A belt drive runs in a shallow pocket on each side of a robot's wrist, and this part keeps dust out of it and fingers away. It closes onto a flat casting face bounded by arcs of radius 57 about x = −265 and radius 72 about x = 0, the output pulley's axis; the pocket lies 13 mm inside that edge. M4 threads wait at (−315.5, 0), (65.5, 0), (−265, ±50.5), (−135, ±58) and (0, ±65.5). Above the face, shaft ends rise 19 mm at x = 0 and at x = −265 or −200, and a tensioner's screw 20 mm at x = −130, up to 21 off the centre line. The belt at the output pulley must be open to inspection with the part in place. Both sides take the same part: 300 a year, in a dusty welding hall.

What stands under the cover sets its depth. The inside is 21 mm above the face, which leaves 1 mm over the tensioner's screw and 2 mm over a shaft end at −200.

A domed, closed shape at 300 a year suits a sand casting in A356, with 5 mm walls and 2° draft. Only the seat, the holes, the screws' scallops and the lid's opening and recess are machined. The outline is symmetrical about its long axis, so one pattern serves both sides.

Eight bosses stand on the given threads. Their screw heads sit 17 mm up, in 8 mm wide scallops that run out through the 16 mm shoulder radius, so a cutter and a key reach them from above. The bosses are 15 mm across at the seat and widen toward the roof by 2° a side, which leaves 4 mm of wall between a scallop and the inside. Straight bosses 11.6 mm across would leave only 1.8 mm, which a small shift of the core would open to the dust, and would give the core box no draft there. At the seat the bosses reach 1 mm over the pocket, where nothing stands.

Over the output pulley a 78 mm opening shows the belt. Round it a recess, 104 across and 1.5 deep, takes a flat lid on twelve M3 screws; 3.5 mm of wall remains for their threads. A cap 3 mm high marks the other end.

The part in CadQuery (millimetres):

```python
"""Wrist cover."""

import math
import cadquery as cq

CLEARANCE = {3: 3.4, 4: 4.5, 5: 5.5, 6: 6.6, 8: 9, 10: 11, 12: 13.5, 16: 17.5, 20: 22}
STOCK = 3  # left on cast faces for machining


def grown(discs, by):
    return [(x, y, r + by) for x, y, r in discs]


def tangents(discs):
    """The straights of a band laid anticlockwise round discs (x, y, r): start, end and outward direction of each."""
    runs = []
    for (x0, y0, r0), (x1, y1, r1) in zip(discs, discs[1:] + discs[:1]):
        out = math.atan2(y1 - y0, x1 - x0) - math.acos((r0 - r1) / math.hypot(x1 - x0, y1 - y0))
        c, s = math.cos(out), math.sin(out)
        runs.append(((x0 + r0 * c, y0 + r0 * s), (x1 + r1 * c, y1 + r1 * s), out))
    return runs


def band(discs, z=0):
    """The outline of that band, at height z."""
    runs = tangents(discs)
    outline = cq.Workplane("XY", origin=(0, 0, z)).moveTo(*runs[-1][1])
    for k, (x, y, r) in enumerate(discs):
        half = runs[k - 1][2] + (runs[k][2] - runs[k - 1][2]) % math.tau / 2
        middle = (x + r * math.cos(half), y + r * math.sin(half))
        outline = outline.threePointArc(middle, runs[k][0]).lineTo(*runs[k][1])
    return outline.close()


APEX_X = {"A5": -265, "A6": -200}  # x of the driving shaft's end, on one side of the wrist and on the other
WRIST_SIDE = [(APEX_X["A5"], 0, 57), (0, 0, 72)]
COVER_SEAT = [(APEX_X["A5"], 0, 60), (0, 0, 90)]
COVER_SCREWS = [(APEX_X["A5"] - 50.5, 0), (65.5, 0)] + [(x, s * z) for x, z in ((-265, 50.5), (-135, 58), (0, 65.5)) for s in (1, -1)]
COVER_H, COVER_WALL, COVER_SHOULDER, COVER_DRAFT, COVER_BOSS_R, COVER_GRIP = 26, 5, 16, 2, 7.5, 17  # the bosses' radius is that at the seat
COVER_CAP, CAP_RISE, COVER_DISH = (APEX_X["A5"], 0, 39), 3, (0, 0, 52)
COVER_SCALLOPS = [[(x, y, 4), (x, y + math.copysign(8, y), 4) if y else (x + math.copysign(8, x), y, 4)] for x, y in COVER_SCREWS]  # the screws' seats run out through the shoulder
LID_T, LID_OPENING = 1.5, 78  # the round lid in the dish opens onto the belt


def cover_dome(wall=0):
    """The cover's skin, or what lies a wall inside it."""
    x, y, r = COVER_CAP
    cap = r - wall / 2
    return (
        band(grown(WRIST_SIDE, -wall), -STOCK)
        .extrude(STOCK + COVER_H - wall, taper=COVER_DRAFT)
        .faces(">Z")
        .edges()
        .fillet(COVER_SHOULDER - wall)
        .union(cq.Workplane(obj=cq.Solid.makeCone(cap, cap - CAP_RISE, CAP_RISE, cq.Vector(x, y, COVER_H - wall))))
    )


def wrist_cover_core():
    core = cover_dome(COVER_WALL)
    slope = math.tan(math.radians(COVER_DRAFT))
    for x, y in COVER_SCREWS:  # the bosses widen toward the roof, so that the core leaves its box
        boss = cq.Solid.makeCone(
            COVER_BOSS_R - STOCK * slope, COVER_BOSS_R + COVER_H * slope, STOCK + COVER_H, cq.Vector(x, y, -STOCK)
        )
        core = core.cut(cq.Workplane(obj=boss))
    return core


cover = cover_dome().cut(wrist_cover_core())
cover = cover.cut(band(COVER_SEAT, -STOCK).extrude(STOCK))

opening = cq.Workplane("XY").circle(LID_OPENING / 2).extrude(COVER_H)
dish = cq.Workplane("XY", origin=(0, 0, COVER_H - LID_T)).circle(COVER_DISH[2]).extrude(LID_T)
cover = cover.cut(opening).cut(dish)

for scallop in COVER_SCALLOPS:
    cover = cover.cut(band(scallop, COVER_GRIP).extrude(COVER_H - COVER_GRIP))

cover_holes = cq.Workplane("XY").pushPoints(COVER_SCREWS).circle(CLEARANCE[4] / 2).extrude(COVER_GRIP)
lid_threads = (
    cq.Workplane("XY", origin=(0, 0, COVER_H - LID_T))
    .polarArray(90 / 2, 15, 360, 12)
    .circle(3 / 2)
    .extrude(-(COVER_WALL - LID_T))
)
result = cover.cut(cover_holes).cut(lid_threads)
```
